This cover closes a toy robot's motorised left foot from above and carries the leg. Sizes are outward from the robot's middle, fore and aft from the ankle axis, and up from the floor. The leg's 7.9 mm spigot enters from outside, 41 mm up, under an ear of 11 mm radius that starts 48.9 mm out. A strut end 12 mm wide, centred 31 mm out, turns on a 3 by 26 mm pin 27 mm back and 37 mm up. The wheel's 3 mm axle, 28 mm back and 15.5 mm up, needs a bearing 41.6 to 44.6 mm out. The roller's 2 mm axle, 36 mm ahead and 7 mm up, must be held down. Screws rise through the sole 33 mm out, 23.2 mm ahead and 8.2 mm back, clamping drive lugs with tops at 22 mm, and also 21 and 45 mm out, 44.5 mm back. A side plate closes it 13 mm out; its screw boss, 38.5 mm ahead and 24.4 mm up, ends 15.3 mm out. All screws are 2.3 mm tapping screws. A 5.8 by 4.5 mm plug passes the top. Yearly: 30,000.

Nearly everything in the foot is laid in from above, so the cover can hold it all down as it closes. It is an ABS shell with 2 mm walls, drawn upward, with its parting along the sole's rim. Only the ankle bore, the pin's hole and the side plate's screw hole run across, and slides form those. The hollow at the ankle is an arch, whose sides run straight down past the axis and open by 0.5° of draft. A round hollow, 11 mm wide at the axis but 10.6 mm at the roof's underside, 1.5 mm lower, would catch the core by 0.2 mm a side.

The ankle bore is 8.3 mm. Its wall is recessed to 48.6 mm out, which gives the leg's ear 0.3 mm. Two cheeks carry the strut's pin on either side of a 12.8 mm gap. The hole is blind in the outer cheek, so the pin goes in from the inner side and the plate shuts it in.

A forked rib drops over the wheel's axle, and two ribs end 0.1 mm above the roller's. Bosses at 22 mm press on the drive's lugs, so the same screws fix drive, sole and cover. A lip round the heel locates the cover in the sole, and a 5 by 7 mm opening passes the plug.

The part in CadQuery (millimetres):

```python
"""Left foot cover. x runs outward from the robot's middle, y to the back and z up from the floor; the ankle axis lies at y = 12."""

from math import acos, radians, sin, tan
import cadquery as cq

WALL = 2.0
PLAY = 0.2
PILOT_D = 1.8
BOSS_D = 5.0
HIP = (0, 151)
ANKLE = (12, 41)
STRUT_TOP = (27, 147)
STRUT_FOOT = (STRUT_TOP[0] + ANKLE[0] - HIP[0], STRUT_TOP[1] + ANKLE[1] - HIP[1])
PIVOT_D = 3
ANKLE_D = 8
BARREL_R = 7.5
EAR_FACES = {1: (48.9, 53.2), -1: (11, 5.6)}
FOOT_X = 33
FOOT_PROFILE = [(-38.7, 13), (-32, 28), (-18, 35.5), (1, 41.3), (50, 42), (63.5, 20)]
FOOT_PLATE = (11.3, 13)
RIM = [(-45, 18.6), (12, 21), (24, 28.8), (72, 25.2)]
SOLE_Z, FLOOR_Z = 3.8, 5.6  # it clears the floor by 1.9 when the robot leans at full stride
SOLE_CREASE = [(10, -39.5, 2.5), (51.5, -39.5, 6.5), (61.5, 22, 2.5), (59.5, 65.5, 2.5), (7, 65.5, 2.5), (7, 22, 2.5)]
CREASE_Z, CREASE_RISE = 16.5, 3
HEEL_LIP = (15, 1.4)  # where it starts, and its thickness
HEEL_SCREWS, HEEL_SEAT = [(FOOT_X - 12, 56.5), (FOOT_X + 12, 56.5)], 18
DRIVE_SCREWS, DRIVE_SEAT = [(FOOT_X, -11.2), (FOOT_X, 20.2)], 22  # through sole and gear case into the cover
TOE_SCREW = (-26.5, 24.4)
WHEEL_Y = 40
WHEEL_D = 31
ROLLER_Y = -24
ROLLER_D = 14
WHEEL_AXLE_D = 3
OUTER_BEARING = (8.6, 11.6)  # of the wheel's axle, from the middle of the foot
WHEEL = (WHEEL_Y, WHEEL_D / 2)


def spot(axis, h, u, v):
    """The point (u, v) of an outline that lies at h along the axis."""
    return cq.Vector(*{"x": (h, u, v), "z": (u, v, h)}[axis])


def span(u0, u1, v0, v1):
    return [(u0, v0), (u1, v0), (u1, v1), (u0, v1)]


def inset(outline, by):
    """The outline with its edges moved inward, all alike or each by its own amount."""
    count = len(outline)
    by = by if isinstance(by, (list, tuple)) else [by] * count
    points = [cq.Vector(p[0], p[1], 0) for p in outline]
    hand = 1 if sum(points[i - 1].cross(points[i]).z for i in range(count)) > 0 else -1
    moved = []
    for i, p in enumerate(points):
        a, b = (p - points[i - 1]).normalized(), (points[(i + 1) % count] - p).normalized()
        turn = a.cross(b).z
        q = p + (b * by[i - 1] - a * by[i]) * (hand / turn)
        r = outline[i][2] if len(outline[i]) > 2 else 0
        moved.append((q.x, q.y, max(r - min(by[i - 1], by[i]) * (1 if turn * hand > 0 else -1), 0.3) if r else 0))
    return moved


def contour(axis, h, outline):
    """The outline as a wire of lines and corner arcs."""
    points, corners, edges = [spot(axis, h, *p[:2]) for p in outline], [], []
    for i, p in enumerate(points):
        r = outline[i][2] if len(outline[i]) > 2 else 0
        a, b = (points[i - 1] - p).normalized(), (points[(i + 1) % len(points)] - p).normalized()
        half = acos(a.dot(b)) / 2
        corners.append((p + a * (r / tan(half)), p + (a + b).normalized() * (r / sin(half) - r), p + b * (r / tan(half))) if r else (p,))
    for before, corner in zip(corners[-1:] + corners, corners):
        if (corner[0] - before[-1]).Length > 1e-5:
            edges.append(cq.Edge.makeLine(before[-1], corner[0]))
        if len(corner) > 1:
            edges.append(cq.Edge.makeThreePointArc(*corner))
    return cq.Wire.assembleEdges(edges)


def prism(axis, outline, h0, h1, draft=0):
    """The outline at h0, extruded to h1 and narrowing by the draft."""
    base = contour(axis, h0, outline)
    if not draft:
        return cq.Workplane(obj=cq.Solid.extrudeLinear(cq.Face.makeFromWires(base), spot(axis, h1 - h0, 0, 0)))
    end = contour(axis, h1, inset(outline, abs(h1 - h0) * tan(radians(draft))))
    return cq.Workplane(obj=cq.Solid.makeLoft([base, end], True))


def spun(axis, at, profile):
    """A profile of corners (r, h), revolved about the axis through a point."""
    along = spot(axis, 1, 0, 0)
    radial = cq.Vector(0, 0, 1) if axis == "x" else cq.Vector(1, 0, 0)
    plane = cq.Plane(spot(axis, 0, *at), radial, radial.cross(along))
    return cq.Workplane(plane).polyline(profile).close().revolve(360, (0, 0, 0), (0, 1, 0))


def post(axis, at, d, h0, h1, draft=0.6):
    """A round post or hole of diameter d at h0, narrowing toward h1 by the draft."""
    return spun(axis, at, [(0, h0), (d / 2, h0), (d / 2 - abs(h1 - h0) * tan(radians(draft)), h1), (0, h1)])


def beyond(axis, h, way):
    """All that lies past h along the axis."""
    return prism(axis, span(-400, 400, -400, 400), h, h + way * 400)


def past(point, normal, t=0.0):
    """All that lies outside a plane, which is moved inward by t."""
    normal = cq.Vector(*normal)
    plane = cq.Plane(cq.Vector(*point) - normal.normalized() * t, normal=normal)
    return cq.Workplane(plane).box(600, 600, 300, centered=(True, True, False))


def boss(axis, at, seat, way, length=30, d=BOSS_D):
    """A screw boss from its seat toward the wall that it stands on."""
    return post(axis, at, d, seat, seat + way * length, -0.6)


def pilot(axis, at, seat, way, depth=18):
    """The drafted hole for a tapping screw, with a lead-in."""
    r = PILOT_D / 2
    return spun(axis, at, [(0, seat - way), (1.2, seat - way), (1.2, seat), (r, seat + way * 0.3), (r - depth * tan(radians(0.55)), seat + way * depth), (0, seat + way * depth)])


def within(h, features, t=1.3):
    """Bosses, ribs and blind holes, ended inside the wall that they run into."""
    outside = beyond("z", h, 1).cut(foot_cover(t))
    return cq.Workplane().newObject([f.cut(outside).val() for f in features])


def rim_top(lift=0.0):
    """All that lies under the joint of sole and cover."""
    return prism("x", [*((y, z + lift) for y, z in RIM), (RIM[-1][0], -5), (RIM[0][0], -5)], -5, 70)


def foot(t=0.0):
    """The cover as it would be if it ran on into the sole and past its side plate."""
    outline = [(FOOT_PROFILE[0][0] - 1.3, 10), *FOOT_PROFILE[1:-1], (FOOT_PROFILE[-1][0] + 6, 10)]
    block = prism("x", inset(outline, t), 5, 65)
    flanks = [((49.3, -36, 19), (1, -0.155, 0.29)), ((56.3, 12, 21), (1, 0.012, 0.2)), ((43, -18, 35.5), (0.62, -0.29, 0.73)), ((46, -36, 19), (0.6, -0.68, 0.44))]
    for point, normal in flanks:
        block = block.cut(past(point, normal, t))
    return block


def barrel(t=0.0):
    """The round over the ankle. Its hollow is an arch, whose sides open downward by 0.5 degrees to let the core out."""
    if t:
        (y, z), r = ANKLE, BARREL_R - t
        top = r - 0.05
        low = top + 2 * r * tan(radians(0.5))
        return prism("x", [(y - low, z - r), (y - top, z + r, top), (y + top, z + r, top), (y + low, z - r)], 5, EAR_FACES[1][0] - 0.3 - t)
    return spun("x", ANKLE, [(0, 5), (BARREL_R, 5), (BARREL_R, EAR_FACES[1][0] - 0.3 - 0.1), (0, EAR_FACES[1][0] - 0.3)])


def ear_recess(t=0.0):
    y, z = ANKLE
    floor = EAR_FACES[1][0] - 0.3
    recess = prism("x", inset([(y - 12, 60), (y - 11.5, z - 11.5, 11), (y + 11.5, z - 11.5, 11), (y + 12, 60)], -t), floor - t, 66)
    return recess.rotate((floor, 0, z - 11), (floor, 1, z - 11), -0.7)


def foot_cover(t=0.0):
    body = foot(t)
    if not t:
        body = body.edges(cq.selectors.BoxSelector((6, -100, 10.5), (100, 100, 100))).fillet(1.0)
    return body.union(barrel(t)).cut(ear_recess(t))


def outer_bearing(side):
    """A forked rib over the free end of the wheel's axle. Both feet have the same drive, so it lies outward in the left one and inward in the right."""
    (y, z), r, (x0, x1) = WHEEL, WHEEL_AXLE_D / 2 + 0.1, (FOOT_X + side * x for x in OUTER_BEARING)
    slot = [(y - r - 0.9, z - 3.1), (y - r, z - 1.5), (y - r, z + r, r - 0.05), (y + r, z + r, r - 0.05), (y + r, z - 1.5), (y + r + 0.9, z - 3.1)]
    return prism("z", span(x0, x1, y - 3.8, y + 3.8), z - 3, 44, -0.5).cut(prism("x", slot, 0, 60))


def heel_lip():
    """Under the cover's edge, it fills the sole's mouth round the heel and locates the cover there."""
    start, thickness = HEEL_LIP
    return (
        sole(WALL + PLAY)
        .intersect(rim_top())
        .intersect(prism("z", span(FOOT_PLATE[1], 65, start, 70), 15, 35))
        .cut(rim_top(-thickness))
        .cut(foot(WALL))
    )


CREASE = cq.Location((0, 0, CREASE_Z), (1, 0, 0), CREASE_RISE)  # the plane of the sole's widest line, and its parting


def sole(t):
    """The hollow of the sole, t inside its outer faces."""
    floor = contour("z", SOLE_Z + t * (FLOOR_Z - SOLE_Z) / WALL, inset(SOLE_CREASE, [k + 0.8 * t for k in (6.5, 3.2, 3.4, 4.5, 3.4, 3)]))
    mouth = inset(SOLE_CREASE, [k + 0.8 * t for k in (3.2, 3, 3.2, 3.2, 3.2, 2.8)])
    top = inset(mouth, [-0.35, -0.35, -0.35, -1.3, -0.35, -0.35])
    return cq.Workplane(obj=cq.Solid.makeLoft([floor, contour("z", 0, mouth).moved(CREASE), contour("z", 18, top).moved(CREASE)], True))


side = 1

y, z = STRUT_FOOT
cover = (
    foot_cover()
    .cut(foot_cover(WALL))
    .cut(rim_top())
    .cut(beyond("x", FOOT_PLATE[1], -1))
    .union(heel_lip())
)

inner = [outer_bearing(side), *(boss("z", p, DRIVE_SEAT, 1) for p in DRIVE_SCREWS)]
inner += [prism("z", span(x - 1.1, x + 1.1, ROLLER_Y - 2.4, ROLLER_Y + 2.4), ROLLER_D / 2 + 1.1, 40, -0.5) for x in (FOOT_X - 7.7, FOOT_X + 7.7)]  # they hold the roller's axle down
inner += [prism("z", span(x0, x1, y - 3.6, y + 3.6), z - 3.6, 44, -0.5) for x0, x1 in ((22.6, 24.6), (37.4, 42))]  # cheeks for the strut's pin
inner.append(prism("z", span(15.3, 23.2, TOE_SCREW[0] - 2.1, TOE_SCREW[0] + 2.1), TOE_SCREW[1] - 2.2, 36, -0.5))
heel_bosses = [boss("z", p, HEEL_SEAT, 1) for p in HEEL_SCREWS]
cover = cover.union(within(24, inner).add(within(26.6, heel_bosses)))

cover = cover.cut(within(24, [pilot("z", p, DRIVE_SEAT, 1, 20) for p in DRIVE_SCREWS], t=1.2))
for p in HEEL_SCREWS:
    cover = cover.cut(pilot("z", p, HEEL_SEAT, 1, 9))

# for the strut, and for the motor's plug
cover = cover.cut(prism("z", span(24.6, 37.4, y - 6, y + 7), 39, 44)).cut(prism("z", span(22, 27, 15.5, 22.5), 39, 50))

cover = cover.cut(post("x", ANKLE, ANKLE_D + 0.3, 44, 50, 0))

# What the side core on the inner side forms.
cover = cover.cut(pilot("x", TOE_SCREW, 15.3, 1, 7.6)).cut(post("x", STRUT_FOOT, PIVOT_D + 0.1, 12, 40.4, 0))

result = cover
```
